The driven arm of a gripper finger: a two-ended lever on a fixed 3 mm pin, 28 mm from the gripper's centreline.
- It swings from 29° outward to 26° inward, between plates 19 mm apart.
- Outer end: the finger, 14 mm thick, on a 3 mm pin. A parallel link fixes the distance from the pivot at 39 mm.
- That link's pivot lies 9 mm further out and 2 mm nearer the actuator, with an eye 6.6 mm across.
- Inner end: a strut 30.7 mm long drives it. The strut's far pin runs parallel to the centreline, 5 mm off it, over 16 mm. Its near end is a fork with a 14.2 mm gap and a 3 mm pin, on which sits a bush 10 mm long and 6.6 mm across.
- The actuator gives 180 N for both fingers when they are fully open; its controller lowers that as they close, to 50 N when shut. Each must grip with about 15 N when fully open.
- 2,000 a year.

The hard case is the open finger, where the strut pushes almost along the lever. With a tail in line with the arm, 90 N a side would give only about 5 N at the finger. Cranking the tail by 12° brings that to about 15 N. At 10.2 mm long, the tail uses 15.7 mm of the 16 mm stroke.

It is milled from 6061: outline and pin holes first, then both forks from the edge. The arm is 18.8 mm thick, so the plates guide it with 0.2 mm of play, and its fork takes the finger between 2.3 mm cheeks. The tail is 14 mm thick to enter the strut's fork, and is itself slotted 10.2 mm for the bush. Its 1.9 mm cheeks bear 120 / (2 × 1.9 × 3) = 11 MPa. The tail's slot ends 5 mm from the bush's axis: at 4.3 mm, the 1.6 mm corners at its bottom would overlap the bush's square edge by 0.02 mm.

One flank of the tail is hollowed by 1 mm, to pass the parallel link's eye. All three holes are reamed to run on their pins.

CAD program (FreeCAD, mm):

```python
"""Inner link. The driven link: the toggle pushes on its tail, which is cranked to stay off dead centre when the fingers are open."""

import math
import FreeCAD as App
import Part
from FreeCAD import Vector

GRIP_T = 24
CHEEK = 2.5
LINK = 39
LINK_TAIL = 10.2
TAIL_CRANK = 12
LINK_W = 6.6
PIN = 3
TAIL_RELIEF, TAIL_RELIEF_R = 1, 12
LINK_T, FINGER_T, FORK = GRIP_T - 2 * CHEEK - 0.2, 14, 9
BUSH_L = 10


def polar(r, angle, z=0):
    return Vector(r * math.cos(math.radians(angle)), r * math.sin(math.radians(angle)), z)


def pin_holes(places, depth):
    return [Part.makeCylinder((PIN + 0.03) / 2, depth + 0.2, Vector(p.x, p.y, -depth / 2 - 0.1)) for p in places]


def bar(start, end, width, thickness):
    """A round-ended bar along x."""
    r, z = width / 2, -thickness / 2
    outline = Part.Wire([
        Part.LineSegment(Vector(start, -r, z), Vector(end, -r, z)).toShape(),
        Part.Arc(Vector(end, -r, z), Vector(end + r, 0, z), Vector(end, r, z)).toShape(),
        Part.LineSegment(Vector(end, r, z), Vector(start, r, z)).toShape(),
        Part.Arc(Vector(start, r, z), Vector(start - r, 0, z), Vector(start, -r, z)).toShape(),
    ])
    return Part.Face(outline).extrude(Vector(0, 0, thickness))


INNER_FORKS = [(-LINK_TAIL - FORK, 5.2 - LINK_TAIL, BUSH_L + 0.2), (LINK - FORK, LINK + FORK, FINGER_T + 0.2)]
FORK_CORNER = 1.6


def forks(gaps):
    """The gaps across a bar, each from x to x and so wide."""
    cutters = []
    for start, end, width in gaps:
        gap = Part.makeBox(end - start, 2 * LINK_W, width, Vector(start, -LINK_W, -width / 2))
        corners = [e for e in gap.Edges if e.BoundBox.YLength > LINK_W]
        cutters.append(gap.makeFillet(FORK_CORNER, corners))
    return cutters


def link_tail():
    """Its flank is hollowed to pass the outer link's eye."""
    tail = bar(-LINK_TAIL, 0, LINK_W, FINGER_T)
    relief = Part.makeCylinder(TAIL_RELIEF_R, FINGER_T + 2,
                               Vector(-0.6 * LINK_TAIL, TAIL_RELIEF - LINK_W / 2 - TAIL_RELIEF_R, -FINGER_T / 2 - 1))
    return tail.cut(relief).rotated(Vector(0, 0, 0), Vector(0, 0, 1), TAIL_CRANK)


def inner_link_holes():
    return pin_holes([polar(-LINK_TAIL, TAIL_CRANK), Vector(0, 0, 0), Vector(LINK, 0, 0)], LINK_T)


part = bar(0, LINK, LINK_W, LINK_T).fuse(link_tail()).removeSplitter()
part = part.cut(forks(INNER_FORKS))
part = part.cut(inner_link_holes())

result = part.removeSplitter()
Part.show(result)
```
